- Houses the spool of a 5/2 air valve. Datum: middle of the underside, x lengthwise, z up.
- Spool: 6.94 mm, axis z 16.5, stroke 3.4. Mid-stroke: switching rings at x ±2.3, ±11.7; seals for a 7 mm bore at ±19.55. A 10.6 mm piston enters the x 25 face by 1.3 mm; air behind it must escape.
- Sides: 10 mm bush seats, 2.8 deep, at x 0, z 6 (supply) and ±14, 6.8 (exhausts).
- Outputs: top face, z 23, x ±7.
- M2 screws (y, z): x −25 face at −5.7, 21.2 and 5.7, 2.8; x 25 face mirrored, dowels 1.56 mm, 1.5 long, at −5.7, 21.2 and 5.7, 11.8.
- Port block: M3 screws at (−18.3, −2) and (18.3, 2), in 5.2 mm sockets 6.7 deep.
- Foot: M2 screws at (−21.3, 0), (±7, 0.5), (21.8, 5.7). Its gasket seals the underside round the air slots at x 0 and ±14, and a channel in the gasket brings supply air from x 0 to the pilot hole at (19.4, 0).
- Pilot air: (19.4, 0) to x 25 face, z 4.7.
- 7 bar; 200,000 a year.

Crossing galleries, air slots and threads in one pressure-tight piece, at this volume, point to die-cast aluminium. The die forms the bush seats, the slots and the side pockets that even out the walls. Only the bore, its chambers and end recess, one vent groove and the small holes are cut.

The bore is 7 mm. Five chambers, 8.4 mm in diameter and 7 mm apart, put the land edges at x ±2.3 and ±11.7, exactly where the rings stand at mid-stroke. So one pair of rings enters its lands as the other pair leaves. The lands are 2.4 mm long and the rings travel 1.7 mm onto them. A 14 degree ramp at each edge squeezes the rings in gradually.

At x 25 a recess 11.2 mm wide and 2.1 deep clears the piston, and a groove 2 mm wide lets the air behind it out. Two posts, 5 mm thick and 6.6 high, fill the port block's sockets. They locate the block and hold the M3 threads.

The part in FreeCAD (millimetres):

```python
"""Body."""

import math

import FreeCAD as App
import Part
from FreeCAD import Vector

CAST_DRAFT = 2
EDGE = 0.4
BODY_L, BODY_W, BODY_H = 50, 16, 23
END = BODY_L / 2
GALLERIES = [(-14, 6.8), (0, 6), (14, 6.8)]  # EB, P, EA
GALLERY_D, BUSH_D, BUSH_DEPTH, BOSS_R = 8, 10, 2.8, 6.1
POCKET_X, POCKET_Z, BARREL_R, WEB_Y = 19.8, (9.3, 21.8), 5.5, 3
BARREL_FROM = (2.9, 10.7)  # the barrel lies bare from here on, below and above its axis
UPPER_PAD, LOWER_PAD, PAD_D = (20.8, 19.2), (22, 2.8), 5.2
AXIS_Z, BORE = 16.5, 7
CHAMBER_PITCH, CHAMBER_W, CHAMBER_D, LEAD_IN = 7, 3.1, 8.4, 0.3
CHAMBERS = [k * CHAMBER_PITCH for k in range(-2, 3)]  # EB, B, P, A, EA
LAND_EDGE, RAMP_KNEE, RAMP_ANGLES = 2.3, 1.9, (14, 30)  # from a chamber's middle; the rings meet only the flatter ramp
RAMP_R = BORE / 2 + (LAND_EDGE - RAMP_KNEE) * math.tan(math.radians(RAMP_ANGLES[0]))
RAMP_ENDS = [(RAMP_R, RAMP_KNEE), (RAMP_R + (RAMP_KNEE - CHAMBER_W / 2) * math.tan(math.radians(RAMP_ANGLES[1])), CHAMBER_W / 2)]
SLOT_W, SLOT_L = 3.8, 6.8  # cored ways into the chambers
GALLERY_SLOTS, OUTPUT_SLOTS = (CHAMBERS[::2], SLOT_W, 0, AXIS_Z - 1.8), (CHAMBERS[1::2], CHAMBER_W + 0.1, BODY_H, AXIS_Z + 1.2 - BODY_H)
RECESS_D, RECESS_DEPTH, BREATHER = 11.2, 2.1, (2, 1)  # room for the piston, and the width and depth of its vent
RISER_X = 19.4
POST_D, POST_H = 5, 6.6
COVER_SCREWS = [(-5.7, 21.2), (5.7, 2.8)]
HOUSING_SCREWS = [(-y, z) for y, z in COVER_SCREWS]
DOWELS, DOWEL_D, DOWEL_L = [(-5.7, 21.2), (5.7, 11.8)], 1.6, 1.5  # centre the cylinder on the spool's bore
SUPPLY_Z = 4.7
PLATE_SCREWS = [(-18.3, -2), (18.3, 2)]
FOOT_SCREWS = [(-21.3, 0), (-7, 0.5), (7, 0.5), (21.8, 5.7)]
UP, DOWN, LEFT, RIGHT = Vector(0, 0, 1), Vector(0, 0, -1), Vector(-1, 0, 0), Vector(1, 0, 0)
FRONT, BACK = Vector(0, -1, 0), Vector(0, 1, 0)
BODY_HOLES = [
    *[((-END, y, z), RIGHT, 1.6, 4.6, 2, 3.9) for y, z in COVER_SCREWS],
    *[((END, y, z), LEFT, 1.6, 4.6, 2, 3.9) for y, z in HOUSING_SCREWS],
    *[((END, y, z), LEFT, DOWEL_D, DOWEL_L + 0.3) for y, z in DOWELS],
    *[((x, y, 0), UP, 1.6, 6.7, 2, 6) for x, y in FOOT_SCREWS],
    *[((x, y, BODY_H + POST_H), DOWN, 2.5, 6.4, 3, 5.4) for x, y in PLATE_SCREWS],
    ((RISER_X, 0, 0), UP, 1.2, SUPPLY_Z + 0.6),
    ((END, 0, SUPPLY_Z), LEFT, 1.2, END - RISER_X - 0.1),
]


def turned(profile):
    """A solid of revolution about Z from (radius, height) corners."""
    corners = [Vector(r, 0, z) for r, z in profile + profile[:1]]
    return Part.Face(Part.makePolygon(corners)).revolve(Vector(), UP, 360)


def aimed(solid, at, way):
    """The solid with its origin moved to a point and its Z axis turned to a direction."""
    solid.Placement = App.Placement(Vector(*at), App.Rotation(UP, way))
    return solid


def drilled(at, way, drill, depth, thread=0, thread_depth=0):
    """The room that a drill, and its tap or reamer, leave."""
    mouth = [(thread / 2, 0), (thread / 2, thread_depth), (drill / 2, thread_depth)] if thread else [(drill / 2, 0)]
    return aimed(turned([(0, 0), *mouth, (drill / 2, depth), (0, depth + 0.3 * drill)]), at, way)


def outline(arcs):
    """A closed wire of arcs (centre, radius, directions to both ends), joined by straight lines."""
    points = []
    for centre, radius, start, end in arcs:
        a, b = Vector(start).normalize(), Vector(end).normalize()
        points.append([centre + v * radius for v in (a, (a + b).normalize(), b)])
    edges = []
    for (start, middle, end), following in zip(points, points[1:] + points[:1]):
        edges.append(Part.Arc(start, middle, end).toShape())
        if (following[0] - end).Length > 1e-6:
            edges.append(Part.LineSegment(end, following[0]).toShape())
    return Part.Wire(edges)


def rounded_rectangle(width, length, radius):
    x, y = width / 2 - radius, length / 2 - radius
    return outline([
        (Vector(x, y, 0), radius, RIGHT, BACK),
        (Vector(-x, y, 0), radius, BACK, LEFT),
        (Vector(-x, -y, 0), radius, LEFT, FRONT),
        (Vector(x, -y, 0), radius, FRONT, RIGHT),
    ])


def beside(centre, reach, z, side):
    """The point at height z and at a given reach from a centre, to its left (-1) or right (1)."""
    return Vector(centre.x + side * math.sqrt(reach ** 2 - (z - centre.z) ** 2), 0, z)


def flipped(v):
    return Vector(-v.x, v.y, v.z)


def pocket_outline(inset):
    """The pocket's outline in the XZ plane, with all its sides moved in."""
    low, high = POCKET_Z
    ledge = low + 1.7
    pad_r = PAD_D / 2 + 0.2
    middle, outer = [Vector(x, 0, z) for x, z in GALLERIES[1:]]
    pad = Vector(UPPER_PAD[0], 0, UPPER_PAD[1])
    # centres of the corner fillets
    a = beside(middle, BOSS_R + 2, low + 2, 1)
    b = beside(outer, BOSS_R + 2, low + 2, -1)
    c = beside(outer, BOSS_R + 0.6, ledge + 0.6, 1)
    d = Vector(POCKET_X - 0.6, 0, ledge + 0.6)
    e = beside(pad, pad_r + 0.5, high - 0.5, -1)
    # the sharp corner below the pad, seen from the pad's centre
    dx = POCKET_X - inset - pad.x
    corner = Vector(dx, 0, -math.sqrt((pad_r + inset) ** 2 - dx ** 2))
    right = [
        (a, 2 - inset, middle - a, DOWN),
        (b, 2 - inset, DOWN, outer - b),
        (outer, BOSS_R + inset, b - outer, c - outer),
        (c, 0.6 - inset, outer - c, DOWN),
        (d, 0.6 - inset, DOWN, RIGHT),
        (pad, pad_r + inset, corner, e - pad),
        (e, 0.5 - inset, pad - e, UP),
    ]
    left = [(flipped(centre), r, flipped(end), flipped(start)) for centre, r, start, end in reversed(right)]
    return outline([*right, *left, (middle, BOSS_R + inset, flipped(a) - middle, a - middle)])


def body_side():
    """What the die takes out of the front of the body."""
    face = -BODY_W / 2
    upper, lower = ([(s * x, z) for s in (-1, 1)] for x, z in (UPPER_PAD, LOWER_PAD))

    inset = (BODY_W / 2 - WEB_Y) * math.tan(math.radians(CAST_DRAFT))
    pocket = Part.makeLoft([
        pocket_outline(0).translated(Vector(0, face, 0)),
        pocket_outline(inset).translated(Vector(0, -WEB_Y, 0)),
    ], True, True)
    corners = [(-END, 0), (BARREL_FROM[0], 0), (BARREL_FROM[0], AXIS_Z), (BARREL_FROM[1], AXIS_Z), (BARREL_FROM[1], BODY_H), (-END, BODY_H), (-END, 0)]
    block = Part.Face(Part.makePolygon([Vector(x, 0, z) for x, z in corners])).extrude(FRONT * BARREL_R)
    barrel = Part.makeCylinder(BARREL_R, END - BARREL_FROM[0], Vector(BARREL_FROM[0], 0, AXIS_Z), RIGHT)
    pocket = pocket.cut(block).cut(barrel)

    # reliefs round the ejector pads
    reliefs = [Part.makeCylinder(PAD_D / 2 + 1, 0.45, Vector(x, face, z), BACK) for x, z in upper]
    for x in (-END, END):
        relief = Part.Face(rounded_rectangle(13, 12, 3)).extrude(UP * 0.45)
        reliefs.append(aimed(relief, (x, face, 0), BACK))
    pads = [Part.makeCylinder(PAD_D / 2, 1, Vector(x, face + 0.2, z), BACK) for x, z in upper + lower]
    reliefs = reliefs[0].multiFuse(reliefs[1:]).cut(pads)

    bush, way, floor = BUSH_D / 2, GALLERY_D / 2, BODY_W / 2 - BUSH_DEPTH
    gallery = [(0, 0), (way - 0.15, 0), (way, floor - 0.5), (way + 0.35, floor - 0.5), (way + 0.45, floor), (bush - 0.1, floor), (bush, BODY_W / 2), (0, BODY_W / 2)]
    galleries = [aimed(turned(gallery), (x, 0, z), FRONT) for x, z in GALLERIES]
    return pocket.multiFuse([reliefs, *galleries]).removeSplitter()


def chamber_slots(places, width, face, depth):
    inset = abs(depth) * math.tan(math.radians(CAST_DRAFT))
    slot = Part.makeLoft([
        rounded_rectangle(width, SLOT_L, 1).translated(Vector(0, 0, face)),
        rounded_rectangle(width - 2 * inset, SLOT_L - 2 * inset, 1 - inset).translated(Vector(0, 0, face + depth)),
    ], True, True)
    return [slot.translated(Vector(x, 0, 0)) for x in places]


def post():
    r = POST_D / 2
    return turned([(0, 0), (r + EDGE, 0), (r, EDGE), (r - 0.12, POST_H), (0, POST_H)])


def body_casting():
    """The body without its bore and drilled holes."""
    body = Part.makeBox(BODY_L, BODY_W, BODY_H, Vector(-END, -BODY_W / 2, 0))
    body = body.multiFuse([post().translated(Vector(x, y, BODY_H)) for x, y in PLATE_SCREWS])  # posts that locate the port block
    side = body_side()
    body = body.cut(side).cut(side.mirror(Vector(), BACK))
    body = body.cut(chamber_slots(*GALLERY_SLOTS) + chamber_slots(*OUTPUT_SLOTS))
    return body.removeSplitter()


land, floor = BORE / 2, END - RECESS_DEPTH
wall = [(land, LAND_EDGE), *RAMP_ENDS, (CHAMBER_D / 2, CHAMBER_W / 2)]
chamber = [(r, -dx) for r, dx in wall] + wall[::-1]
bore = [(0, -END), (land, -END), *[(r, x + dx) for x in CHAMBERS for r, dx in chamber], (land, floor - LEAD_IN / math.tan(math.radians(RAMP_ANGLES[1]))),
        (land + LEAD_IN, floor), (RECESS_D / 2, floor), (RECESS_D / 2, END), (0, END)]
body = body_casting().cut(aimed(turned(bore), (0, 0, AXIS_Z), RIGHT))
body = body.cut(Part.makeBox(2 * BREATHER[1], BODY_W, BREATHER[0], Vector(END - BREATHER[1], 0, AXIS_Z - BREATHER[0] / 2)))
body = body.removeSplitter()

result = body.cut([drilled(*hole) for hole in BODY_HOLES]).removeSplitter()
Part.show(result)
```
